- Joins five water connections of a fermenter's temperature circuit, inside a cabinet against its left wall.
- Datum: the drain's axis, which comes through the wall. The drain fitting screws in from outside, has a shoulder on the wall, and reaches 7 mm inside.
- The other four: return from the vessel, from above; suction to the pump, toward the back; tap water through a reducer 20 mm across, from the right; a relief valve 14 mm across, from below, that blows off through its sides.
- All threads are G1/8; those of the four are 6 to 6.5 mm long, and their fittings seal on the faces around the ports.
- When tap water enters to cool, the pump should draw it, and the warm return should be what leaves by the drain.
- Water up to 85 °C, 0.5 bar at most.
- The cabinet's front is 28.5 mm ahead of the datum.
- 200 a year.

The order of the ports does the work. Return and drain meet at the front end of one long bore, and the pump draws from its back end. Tap water enters 18 mm behind the drain, so it lies nearer to the suction, and the surplus that leaves is warm return water. The relief valve sits under the tap water's port.

A block of 25 mm square 304 bar, sawn a little over length and faced at its back end to 50 mm, needs no other outside machining. The suction fitting seals on that end, and could leak over saw marks. The long bore is 8.8 mm, the G1/8 tapping size, drilled 35 mm from the back end. The four others are drilled from their faces to the centre. From each face to the long bore's wall is 8.1 mm, just enough for threads 8 mm deep, which take all the fittings.

The front end stands 15 mm ahead of the drain, inside the 28.5 mm. The drain fitting pulls the block against the wall, so it needs no other screws.

The model, in FreeCAD:

```python
"""Manifold."""

import FreeCAD as App
import Part
from FreeCAD import Vector

G18 = 9.73
G18_CORE = 8.8
BLOCK_W, BLOCK_FRONT, BLOCK_BACK, COLD_Y, PORT_TAP = 25, -15, 35, 18, 8

# The bores meet in mitres that end at MITRE, between the cores and the taps.
MITRE = (G18_CORE / 2 + BLOCK_W / 2 - PORT_TAP) / 2
CELL = 7  # how far a side port's zone reaches behind the port's axis


def rod(d, z0, z1):
    return Part.makeCylinder(d / 2, z1 - z0, Vector(0, 0, z0))


def cone(d0, d1, z0, z1):
    return Part.makeCone(d0 / 2, d1 / 2, z1 - z0, Vector(0, 0, z0))


def prism(points, direction):
    points = [Vector(*p) for p in points]
    return Part.Face(Part.makePolygon(points + points[:1])).extrude(direction)


def radial(angle, z, r=0):
    """A place at distance r from the z axis, turned to an angle, with its own z pointing outward and x up."""
    turn = App.Placement(Vector(0, 0, 0), App.Rotation(Vector(0, 0, 1), angle))
    return turn * App.Placement(Vector(r, 0, z), App.Rotation(Vector(1, 0, 1), 180))


def drill(piece, port, depth):
    """A tapped port with its core and drill point."""
    for tool in (
        rod(G18, -PORT_TAP, 0),
        rod(G18_CORE, -depth, 0),
        cone(0.1, G18_CORE, -depth - 0.3 * G18_CORE, -depth),
    ):
        piece = piece.cut(tool.transformed(port.toMatrix()))
    return piece


def mirrored(shape):
    """The side ports are symmetric about the block's diagonal plane."""
    return shape.mirror(Vector(0, 0, 0), Vector(1, 0, 1))


w = BLOCK_W / 2
far = 2 * BLOCK_W
block = Part.makeBox(BLOCK_W, BLOCK_BACK - BLOCK_FRONT, BLOCK_W, Vector(-w, BLOCK_FRONT, -w))
half = prism([(-w, BLOCK_FRONT, -w), (w, BLOCK_FRONT, -w), (-w, BLOCK_FRONT, w)],
             Vector(0, BLOCK_BACK - BLOCK_FRONT, 0))

# Zones of the left port and of the bottom port
left = half.common(prism([
    (far, -far, -far),
    (-MITRE, MITRE, -far),
    (-MITRE, CELL, -far),
    (-far, CELL, -far),
    (-far, -far, -far),
], Vector(0, 0, 2 * far)))
bottom = half.common(prism([
    (-far, COLD_Y, 0),
    (-far, COLD_Y + MITRE, -MITRE),
    (-far, COLD_Y + CELL, -MITRE),
    (-far, COLD_Y + CELL, -far),
    (-far, COLD_Y - CELL, -far),
    (-far, COLD_Y - CELL, -MITRE),
    (-far, COLD_Y - MITRE, -MITRE),
], Vector(2 * far, 0, 0)))

# The long bore runs through the rest of the block
rest = block
for zone in (left, bottom, mirrored(left), mirrored(bottom)):
    rest = rest.cut(zone)
back_port = radial(90, 0, BLOCK_BACK) * App.Placement(
    Vector(0, 0, 0), App.Rotation(Vector(0, 0, 1), -45))
rest = drill(rest, back_port, BLOCK_BACK)

left = drill(left, radial(180, 0, w), w)
bottom_port = App.Placement(Vector(0, COLD_Y, -w), App.Rotation(Vector(1, 0, 0), 180))
bottom = drill(bottom, bottom_port, w)

# Join the zones: leave out the faces that two of them share, and sew the others
faces = []
for piece in (rest, left, bottom, mirrored(left), mirrored(bottom)):
    faces += piece.Faces
centres = [f.CenterOfMass for f in faces]
skin = Part.Compound([
    f for f, c in zip(faces, centres)
    if sum((c - other).Length < 0.01 for other in centres) == 1
])
skin.sewShape(0.0001)
manifold = Part.Solid(skin.Shells[0])

result = manifold.removeSplitter()
Part.show(result)
```
